Design the sliding gear that reverses a car's gearbox. It turns on a drawn-cup needle bearing, 32 mm outside and 26 mm long. Take the front end of its teeth in neutral as zero. A 10-tooth, module 3 pinion with a profile shift of 0.42, 49.56 mm away, runs from 5 mm behind zero to 16.5 mm ahead and must stay in mesh. A 34-tooth wheel without profile shift, 84.3 mm away, fills 1 to 14 mm ahead and is engaged by a 15 mm slide. A 5 mm fork, centred 22.15 mm behind zero and reaching in to 18.7 mm radius, moves the gear. A fixed stop of 38 mm diameter stands 27.8 mm behind, a housing face 19 mm ahead. From 17.1 mm behind, another wheel passes 24 mm from the axis. Each mesh carries 12.7 kN for moments, about 21 kN together on the bearing. Yearly need: 200,000.

Twenty-two teeth of module 3, with a profile shift of 0.1, suit both centre distances. The face is 16 mm wide: in neutral it ends 1.1 mm short of the passing wheel and keeps 5 mm in the pinion, and in gear it covers the whole 13 mm wheel. Only the front ends are pointed, to 120°, since that side has to find the wheel's gaps.

Behind the teeth, a 5.3 mm groove gives the fork 0.15 mm of play a side. Its collars are 44 mm in diameter, 2 mm clear of the passing wheel. A 4 mm nose in front lengthens the bore to 31.8 mm, which houses the whole needle cup, and just reaches the housing face at full travel.

The wall under the groove is only 2.5 mm, so the gear is made in 16MnCr5: forged, turned, hobbed, milled to points at the teeth's front ends, carburised, and ground in the bore for the press fit.

CAD program (FreeCAD, mm):

```python
"""Idler."""

import FreeCAD as App
import Part
from FreeCAD import Vector
from math import acos, cos, degrees, pi, radians, sin, tan


def polar(r, angle):
    return Vector(r * cos(radians(angle)), r * sin(radians(angle)), 0)


MODULE, TEETH, SHIFT, BACKLASH = 3, 22, 0.1, 0.12
PITCH_R = MODULE * TEETH / 2
TIP_R = PITCH_R + MODULE * (1 + SHIFT)
ROOT_R = TIP_R - 2.25 * MODULE
POINT_ANGLE = 120
IDLER_FACE = 16
IDLER_NOSE = 4
IDLER_GROOVE = (-24.8, -19.5)
IDLER_BACK = -27.8
IDLER_NEEDLES, IDLER_GROOVE_R, IDLER_NOSE_R, IDLER_COLLAR_R = (25, 32, 26), 18.5, 19, 22  # HK2526
SLIP = 0.02
EDGE = 0.6


def turned(profile):
    """A section of (r, z), revolved about the Z axis."""
    points = [Vector(r, 0, z) for r, z in profile]
    face = Part.Face(Part.makePolygon(points + points[:1]))
    return face.revolve(Vector(0, 0, 0), Vector(0, 0, 1), 360)


def half_tooth(r):
    """Half the angle that an involute tooth fills at radius r."""
    pressure = radians(20)
    here = acos(min(1, PITCH_R * cos(pressure) / r))
    return degrees(
        (pi / 2 + 2 * SHIFT * tan(pressure)) / TEETH
        - BACKLASH / 2 / PITCH_R
        + tan(pressure) - pressure - tan(here) + here
    )


def toothed(z0, z1):
    """Involute teeth from z0 to z1, with a gap at -X."""
    pitch = 360 / TEETH
    low = ROOT_R + 0.25 * MODULE
    middle = 0.55 * low + 0.45 * TIP_R
    h_low, h_middle, h_tip = half_tooth(low), half_tooth(middle), half_tooth(TIP_R)

    edges = []
    for k in range(TEETH):
        a = 180 + pitch * (k + 0.5)
        points = [
            polar(low, a - h_low),
            polar(middle, a - h_middle), polar(TIP_R, a - h_tip),
            polar(TIP_R, a), polar(TIP_R, a + h_tip),
            polar(middle, a + h_middle), polar(low, a + h_low),
            polar(ROOT_R, a + pitch / 2), polar(low, a + pitch - h_low),
        ]
        for i in range(0, 8, 2):
            edges.append(Part.Arc(*points[i:i + 3]).toShape())
    face = Part.Face(Part.Wire(edges))
    face.translate(Vector(0, 0, z0))
    return face.extrude(Vector(0, 0, z1 - z0))


# V-cuts along the gaps, which meet in a ridge on each tooth
depth = round(pi * TIP_R / TEETH / tan(radians(POINT_ANGLE / 2)) + 0.05, 1)
start, end = TIP_R + 2.5 * MODULE, ROOT_R + 0.9 * MODULE
top, half_width = 0.2 * depth, 1.2 * depth * tan(radians(POINT_ANGLE / 2))
section = Part.makePolygon([
    Vector(end, 0, -depth),
    Vector(end, half_width, top),
    Vector(end, -half_width, top),
    Vector(end, 0, -depth),
])
roof_cut = Part.Face(section).extrude(Vector(start - end, 0, 0))
roof_cut = roof_cut.fuse(
    Part.makeCone(0, half_width, top + depth, Vector(end, 0, -depth))
).removeSplitter()

hub = turned([
    (0, IDLER_BACK),
    (IDLER_COLLAR_R, IDLER_BACK),
    (IDLER_COLLAR_R, IDLER_GROOVE[0]),
    (IDLER_GROOVE_R, IDLER_GROOVE[0]),
    (IDLER_GROOVE_R, IDLER_GROOVE[1]),
    (IDLER_COLLAR_R, IDLER_GROOVE[1]),
    (IDLER_COLLAR_R, -IDLER_FACE),
    (0, -IDLER_FACE),
])
nose = Part.makeCylinder(IDLER_NOSE_R, IDLER_NOSE)

# A bore with both mouths chamfered
bore_r = IDLER_NEEDLES[1] / 2 - SLIP  # the press fit sizes the drawn cup
bore = turned([
    (0, IDLER_NOSE),
    (bore_r + EDGE, IDLER_NOSE),
    (bore_r, IDLER_NOSE - EDGE),
    (bore_r, IDLER_BACK + EDGE),
    (bore_r + EDGE, IDLER_BACK),
    (0, IDLER_BACK),
])

idler = toothed(-IDLER_FACE, 0).fuse(hub).fuse(nose).cut(bore).removeSplitter()
for k in range(TEETH):
    idler = idler.cut(roof_cut.rotated(Vector(0, 0, 0), Vector(0, 0, 1), 360 * k / TEETH))

result = idler.removeSplitter()
Part.show(result)
```
